A breaker's arcing finger touches before the main contacts and parts after them, so its contact face takes every arc. Design that face as a separate tip.
- Seat: the flat edge of the finger, 14 mm long and 10 mm wide, made of two 5 mm leaves side by side. The tip also has to tie the leaves together.
- Neighbouring fingers stand 0.1 mm away on each side.
- Counterpart: a flat tip, 20 mm wide and 14 mm high.
- The working face stands 3 mm off the seat.
- Contact force is about 28 N. As the contacts close, the finger rocks through about 6° on the counterpart and ends parallel to it.
- Must survive 10,000 operations and fault arcs of up to 110 kA peak.
- Quantity: 10,500 a year.

Arc erosion decides the material. Tungsten-copper keeps a tungsten skeleton when the copper in it boils, where plain copper would burn away. The two metals don't alloy in a melt, so the tip is pressed from powder and sintered to shape.

It measures 8 x 12 mm on the 10 x 14 mm seat. That leaves 1 mm all round for the brazing fillet, keeps the tip clear of the neighbouring fingers, and still covers 4 mm of each leaf, so one joint ties both.

The face is crowned along its length to a 30 mm radius, 3 mm thick in the middle and 2.4 mm at the ends. Over 6° the contact line rolls 30 x sin 6° = 3 mm. The first touch, where the arc strikes, is thus away from the middle, where the closed contact rests, and still 3 mm from the edge.

The part in CadQuery (millimetres):

```python
"""Arcing tip."""

import cadquery as cq

TIP_T = 3
LEAF_T = 5
FINGER_TIP_W = 8
FINGER_T = 2 * LEAF_T  # two leaves, joined by this tip

disc = cq.Workplane("YZ").center(0, TIP_T - 30).circle(60 / 2).extrude(FINGER_T, both=True)

result = (
    cq.Workplane("XY")
    .rect(FINGER_TIP_W, 12)
    .extrude(TIP_T)
    .intersect(disc)
)
```
